To tension a rubber track, one M10 screw pushes two sliding blocks forward together. This part joins the blocks and takes the screw's tip.

- The blocks run on two rails, 179 mm apart face to face. Each has an M8 thread 13 mm from its rail, on the blocks' middle line.
- The blocks' end faces, against which this part lies, are level with each other.
- The screw pushes at the middle between the rails, on the same line, with up to 825 N.
- Behind the blocks' faces there is 29 mm of room at the end of travel. A road wheel's top lies 32 mm below the middle line.
- Mud and water; adjusted now and then.
- 40 needed a year.

This is a beam on two supports, pushed in the middle. The bolts are 179 - 26 = 153 mm apart, so the moment is 825 x 153 / 4 = 31,600 N mm. A bar 32 mm high and 15 thick has a section modulus of 32 x 15² / 6 = 1,200 mm³, which gives 26 MPa. That is about a tenth of the yield of 6061-T6, and the bar bends by only 0.1 mm, so the blocks stay square to their rails.

It takes 15 of the 29 mm behind the blocks and reaches 16 mm below the middle line, well clear of the wheel.

The bar is 175 mm long, 2 mm short of each rail, so it never rubs. Two 9 mm holes take the M8 bolts with some play, which lets the blocks settle in their slots. The screw's tip bears on the plain face. Sawn bar, milled to size and drilled, is all it needs.

The model, in CadQuery:

```python
"""Take-up yoke."""

import cadquery as cq

CLEAR = {2.5: 2.9, 3: 3.4, 4: 4.5, 5: 5.5, 6: 6.6, 8: 9, 10: 11}  # clearance holes, ISO 273 medium
TUB_HALF = 215
RAIL_THICK, RAIL_OUTER = 6, 400
RAIL_INNER = TUB_HALF + RAIL_THICK  # the two faces that look at the track
BLOCK_HIGH = 32
YOKE_THICK, YOKE_BOLT = 15, 13  # the yoke's bolts, from the rail's face
BEAM_LONG = RAIL_OUTER - RAIL_INNER
YOKE_HOLES = [(s * (BEAM_LONG / 2 - YOKE_BOLT), 0) for s in (-1, 1)]

result = (
    cq.Workplane("XY")
    .box(BEAM_LONG - 4, BLOCK_HIGH, YOKE_THICK, centered=(True, True, False))
    .faces(">Z")
    .workplane(origin=(0, 0, YOKE_THICK))
    .pushPoints(YOKE_HOLES)
    .hole(CLEAR[8])
)
```
